- Takes drive from a belt to a small mitre gear in a robot's wrist.
- Datum: the inboard face of its bearing; outboard is positive.
- Bearing: one sealed double-row angular contact, 8 x 22 x 11, from 0 to 11.
- The bearing's carrier ends at +12.8 and has an 18 mm hole outboard of the bearing.
- Mitre gear: from -13.2 to -0.2, with a 0.2 mm shim behind it. Its D bore is 7.98 mm with a flat 3.2 mm from the axis. An M4 x 8 flanged screw clamps it.
- Belt: 3GT, 9 mm wide, its middle at +19.8, from a 22-tooth pulley with two flanges, which guide it, with a 3:1 reduction.
- A cover lies at +29.6.
- The carrier is pressed home by three pins on a 33 mm circle, with this part already in place.
- Peak belt pull is 144 N, in both directions.
- Greased inboard, dry outboard; 600 a year.

A 3:1 reduction from 22 teeth needs 66, so the pulley is 62.3 mm across. Turning it in one piece with the shaft removes a joint that could slip or wobble, and leaves room under the cover.

Peak torque is 144 N × 31.5 mm = 4.5 N m. In the plain 8 mm shaft that is about 45 MPa of shear, and by estimate some 65 MPa at the flat, which quenched and tempered 42CrMo4 bears easily under reversals. The journal is ground to take the bearing and to press into the gear.

A 10.4 mm shoulder stops the bearing's inner ring. The gear is pressed on until gear, shim and ring stand against it, and the end screw keeps them there; it is too weak to pull the gear home. A 0.8 mm flat keys the gear.

A 20 mm boss starts 0.6 mm clear of the carrier and supports the disc. Three 9 mm holes through the disc let the pressing pins reach the carrier, so no force passes through the bearing.

The part in CadQuery (millimetres):

```python
"""Wrist pulley shaft. z = 0 is the mitre gear's back, 0.2 inboard of the brief's datum; +z is outboard."""

import math
import cadquery as cq

FLAT = 0.8  # depth of the flat on 8 and 10 mm shafts
BEARING_688 = (8, 16, 5)  # bore, outer, wide
DOUBLE_ROW = (8, 22, 11)
BELT_PITCH = 3
BELT_LINE = 0.38
GROOVE_WIDE = 2.1
GROOVE_DEEP = 1.3
PULLEY_FACE = 9.6
J6_SECOND_BELT = (22, 66, 221, "3GT")  # small, large, teeth, form


def pitch_radius(teeth):
    return teeth * BELT_PITCH / (2 * math.pi)


FORK_SEAT = 77
OUTER_BELT_Y = 85
LEFT_EAR = 65
RAM_CIRCLE = 33
RAM_HOLE = 9
J6_MODULE = 1
J6_PINION_TEETH = 14
J6_GEAR_TEETH = 74
SHIM = (8, 14, 0.2)
PINION_Y = J6_MODULE * (J6_PINION_TEETH + J6_GEAR_TEETH) / 2
MITRE_TOE = 8
MITRE_BACK = 21


def tap(z, m, pitch, depth):
    """Blind thread going up from z, with the tapping drill's run-out under it."""
    floor = depth + 2 * pitch
    drill = (m - pitch) / 2
    return (
        cq.Workplane("XZ", origin=(0, 0, z))
        .polyline([(0, 0), (m / 2, 0), (m / 2, depth), (drill, depth), (drill, floor), (0, floor + 0.3 * (m - pitch))])
        .close()
        .revolve(360, (0, 0), (0, 1))
    )


def pulley_diameter(teeth):
    return 2 * (pitch_radius(teeth) - BELT_LINE)


def toothed(teeth, low):
    """The toothed disc of a belt pulley, with a groove on +x."""
    radius, half = pulley_diameter(teeth) / 2, GROOVE_WIDE / 2
    mouth = math.sqrt(radius ** 2 - half ** 2)

    def at(x, y, tooth):
        a = 2 * math.pi * tooth / teeth
        return (x * math.cos(a) - y * math.sin(a), x * math.sin(a) + y * math.cos(a))

    profile = cq.Workplane("XY", origin=(0, 0, low)).moveTo(mouth, -half)
    for k in range(teeth):
        profile = profile.threePointArc(at(radius - GROOVE_DEEP, 0, k), at(mouth, half, k))
        profile = profile.threePointArc(at(radius, 0, k + 0.5), at(mouth, -half, k + 1))
    return profile.close().extrude(PULLEY_FACE)


SHAFT_8, SHOULDER_8, PULLEY_BOSS = BEARING_688[0], 10.4, 20
MITRE_SEAT, TRUNNION_END = PINION_Y + MITRE_BACK + SHIM[2] - LEFT_EAR, FORK_SEAT + 1 - LEFT_EAR
BEARING_END = MITRE_SEAT + DOUBLE_ROW[2]
WRIST_DISC, WRIST_SHAFT_END = OUTER_BELT_Y - PULLEY_FACE / 2 - LEFT_EAR, PINION_Y + MITRE_TOE + 0.3 - LEFT_EAR
END_SCREW = 8  # M4, with a flanged button head

shaft = (
    cq.Workplane("XY", origin=(0, 0, WRIST_SHAFT_END))
    .circle(SHAFT_8 / 2)
    .extrude(BEARING_END - WRIST_SHAFT_END)
    .faces("<Z")
    .edges()
    .chamfer(0.3)
    .faces(">Z")
    .workplane()
    .circle(SHOULDER_8 / 2)
    .extrude(TRUNNION_END + 0.6 - BEARING_END)
    .faces(">Z")
    .workplane()
    .circle(PULLEY_BOSS / 2)
    .extrude(WRIST_DISC - TRUNNION_END - 0.6)
    .union(toothed(J6_SECOND_BELT[1], WRIST_DISC))
)

flat = cq.Workplane("XY", origin=(SHAFT_8 / 2 - FLAT, 0, WRIST_SHAFT_END)).box(
    6, 10, MITRE_SEAT - 1 - WRIST_SHAFT_END, centered=(False, True, False)
)
shaft = shaft.cut(flat).cut(tap(WRIST_SHAFT_END, 4, 0.7, END_SCREW + 1))

ram_holes = (
    cq.Workplane("XY", origin=(0, 0, WRIST_DISC))
    .polarArray(RAM_CIRCLE / 2, 0, 360, 3)
    .circle(RAM_HOLE / 2)
    .extrude(PULLEY_FACE)
)
result = shaft.cut(ram_holes)
```
